Stiff plastic sometimes springs up from a shredder's rotor and skids along the ceiling of the feed hood. This piece hangs from that ceiling and turns such bits down again. The ceiling is 3 mm sheet, flat from the inlet to 1,120 behind it and 1,350 above the sill; the side walls there are 1,350 apart, and are set against this piece's ends once it hangs in place. Lumps 0.9 m high must still pass beneath. The blows are light, and the piece is welded in for good. Make 40 a year.

One folded strip of 3 mm S235 does this. It spans the full 1,350, so nothing slips past its ends.

A level flange 210 wide lies against the ceiling and spreads the blows over the thin sheet. From its rear edge, 930 behind the inlet, a web drops 110. The last part then turns forward and down, 45 by 40. A bit that skids along the ceiling runs into the web and falls. The lip stiffens the web's free edge.

In all the piece hangs 150 deep. That leaves 1,200 above the sill, well over the 0.9 m lumps. Laser and brake make it, with two bends.

The part in build123d (millimetres):

```python
"""Baffle."""

import math
from build123d import *

def tan(angle):
    return math.tan(math.radians(angle))


HALF = 675  # half the distance between the side walls
BEND = 1.5  # inner bend radius, in thicknesses
SKIN_T = 3
INLET_H = 1350


def fold(plane, points, t, ends):
    """Folded sheet. Its face follows the points on the plane, with the metal to the left.
    A third number in a point is the face's radius there. ends: (from, to) along the plane's normal, or such a pair for each point where the ends are mitred."""
    ends = ends if isinstance(ends, list) else [ends] * len(points)
    corners, normal = [plane.from_local_coords(point[:2]) for point in points], plane.z_dir
    ways = [(b - a).normalized() for a, b in zip(corners, corners[1:])]
    turns = [0, *(math.degrees(math.atan2(a.cross(b).dot(normal), a.dot(b))) for a, b in zip(ways, ways[1:])), 0]
    radii = [math.copysign(point[2] if point[2:] else (BEND + (turn > 0)) * t, turn) for point, turn in zip(points, turns)]
    setbacks = [radius * tan(turn / 2) for radius, turn in zip(radii, turns)]
    flats = []
    for k, way in enumerate(ways):
        length = (corners[k + 1] - corners[k]).length
        flats.append([(corners[k] + way * s, *(a + (b - a) * s / length for a, b in zip(ends[k], ends[k + 1]))) for s in (setbacks[k], length - setbacks[k + 1])])
    for k, ((a, a0, a1), (b, b0, b1)) in enumerate(flats):
        left = normal.cross(ways[k])
        extrude(Face(Wire.make_polygon([a + normal * a0, b + normal * b0, b + normal * b1, a + normal * a1])), t, dir=left)
        if turn := turns[k + 1]:
            low, high = b + normal * max(b0, flats[k + 1][0][1]), b + normal * min(b1, flats[k + 1][0][2])
            revolve(Face(Wire.make_polygon([low, high, high + left * t, low + left * t])), Axis(b + left * radii[k + 1], normal * turn), abs(turn))


with BuildPart() as part:
    fold(Plane.YZ, [(885, INLET_H - 150), (930, INLET_H - 110), (930, INLET_H), (720, INLET_H)], SKIN_T, (-HALF, HALF))

result = part.part
```
